Beside the arm of a teaching robot, this piece of the base's top carries the emergency stop and two push buttons. Origin at the middle of the base, x forward.

- Space: x from 81 to 222.5 mm, y from -147 mm to the arm's plate, whose edge is at y = -55 mm.
- Rails 20 mm wide lie under it along three sides: across at x = 92.5 and 210.5 mm, and lengthwise at y = -137 mm. The two cross rails take M5 nuts.
- Its top should be level with the neighbouring deck, 2 mm above the rails.
- All three buttons have M16 threads, with nuts 18 mm across flats below. The stop has a 42 mm disc; the others have 20 mm heads.
- The stop must be easy to hit without touching the other two.
- A slap on the stop may reach 100 N.
- 100 a year.

The 2 mm step to the rails gives the thickness. I cut the strip flat from steel DC01 by laser and powder-coat it. It is 141.5 x 91.5 mm, which leaves a 0.5 mm seam to the arm's plate, and two 5.5 mm holes at y = -95 mm fix it to the cross rails.

The stop goes toward the front corner, at x = 183, y = -108 mm. The two buttons sit together at x = 124 mm, 32 mm apart, and 28 mm stays free between the nearer head and the stop's disc. All three have 16.2 mm holes. Each nut keeps clear of the rails, the closest by 2.6 mm.

The stop lies 17.5 mm from the inner face of the front cross rail, so a slap bends the sheet little. Over the 98 mm span, 100 N gives 1.4 N m. With the hole taken off the width, that is 29 MPa, far below yield.

CAD program (build123d, mm):

```python
"""Button strip."""

from build123d import *

CLEAR = {2.5: 2.9, 3: 3.4, 4: 4.5, 5: 5.5}  # clearance holes
BASE_LENGTH = 445
FRAME_Y = 147  # outer face of the frame
PROFILE = 20
SHEET = 2
SEAM = 0.5  # between neighbouring panels
END_X = BASE_LENGTH / 2
FRAME_X = END_X - SHEET
OUTER_X, INNER_X = FRAME_X - PROFILE / 2, 92.5  # posts and cross rails
BULGE_X = 80.5
BAY_X = BULGE_X + SEAM  # where the wheel bays and the front deck begin
ARM_PLATE_Y = 55
STRIP_SCREW_Y = 95
STOP_AT, BUTTONS_AT, PANEL_HOLE = (183, -108), [(124, -114), (124, -82)], 16.2


def laser_cut(outline, thickness):
    with BuildPart() as part:
        extrude(outline, thickness, dir=(0, 0, 1))
    return part.part


def round_holes(points, d):
    with BuildSketch() as sketch:
        with Locations(points):
            Circle(d / 2)
    return sketch.sketch


def front_deck(y0, y1, screw_ys):
    with BuildSketch() as outline:
        with Locations(((BAY_X + END_X) / 2, (y0 + y1) / 2)):
            RectangleRounded(END_X - BAY_X, abs(y1 - y0), 0.8)
        add(round_holes([(x, y) for x in (INNER_X, OUTER_X) for y in screw_ys], CLEAR[5]), mode=Mode.SUBTRACT)
    return outline.sketch


with BuildSketch() as outline:
    add(front_deck(-FRAME_Y, -ARM_PLATE_Y - SEAM, [-STRIP_SCREW_Y]))
    add(round_holes([STOP_AT, *BUTTONS_AT], PANEL_HOLE), mode=Mode.SUBTRACT)

result = laser_cut(outline.sketch, SHEET)
```
